The lid of a benchtop centrifuge has a flat steel plate inside and an ABS liner beneath it. This part joins the two over their whole common face. Positions are from the rotor's axis, x to the right and y to the rear.

- The plate spans x = ±250 and y = -294 to 244 mm, with 12 mm corner radii.
- The liner is flat only outside a circle of 232.4 mm radius. Inside it, the liner drops away.
- Steel tabs 4 mm thick pass through both: 26 mm long at (±215, -274) and 14 mm long at (±215, 206), lengthwise along y.
- The liner weighs about 1 kg and hangs from the joint.
- The room is at 2 to 40 °C. ABS grows about 70 millionths per kelvin more than steel, and the joint must let it.
- The gap between plate and liner may be 2 mm at most.
- We need 1,500 a year.

The joint has little weight to carry but must give sideways. The farthest corner is about 362 mm from the plate's middle. For 20 K of change the liner moves there by 362 × 70e-6 × 20 = 0.5 mm against the steel. A rigid glue line would pass that on as stress in the ABS. I use double-sided adhesive foam 1 mm thick, which shears by half its thickness and stays within the gap.

The outline follows the plate. A bore of 233 mm radius keeps the foam on the liner's flat land, and the strip is still 11 mm wide at its narrowest, at the rear. That leaves about 980 cm² of adhesive for a pull of 10 N.

Four slots, 0.3 mm larger than the steel tabs each way, let these through. All the edges are plain cuts through a sheet, so one steel-rule die makes the whole part.

CAD program (FreeCAD, mm):

```python
"""Lid tape."""

import FreeCAD as App
import Part
from FreeCAD import Vector

PLATE = 4
TAB_PLAY = 0.3
LID_PLATE_W = 500
LID_PLATE_Y = (-294, 244)
TAPE_T = 1
TAPE_R = 233
LUG_X = 215  # the steel tabs stand this far to each side of the rotor's axis
STRIKER_Y = -274
STRIKER_W = 26
SPRING_Y = 206
SIDES = (-1, 1)

LID_SLOTS = [((s * LUG_X, y), (PLATE + TAB_PLAY, length + TAB_PLAY)) for s in SIDES for y, length in ((STRIKER_Y, STRIKER_W), (SPRING_Y, 14))]


def lid_plate(hole, thickness):
    y_min, y_max = LID_PLATE_Y
    plate = Part.makeBox(LID_PLATE_W, y_max - y_min, thickness, Vector(-LID_PLATE_W / 2, y_min, 0))
    corners = [e for e in plate.Edges if e.BoundBox.ZLength > thickness / 2]
    plate = plate.makeFillet(12, corners)
    cuts = [Part.makeCylinder(hole, thickness + 2, Vector(0, 0, -1))]
    for (x, y), (width, length) in LID_SLOTS:
        cuts.append(Part.makeBox(width, length, thickness + 2, Vector(x - width / 2, y - length / 2, -1)))
    return plate.cut(cuts)


tape = lid_plate(TAPE_R, TAPE_T)

result = tape
Part.show(result)
```
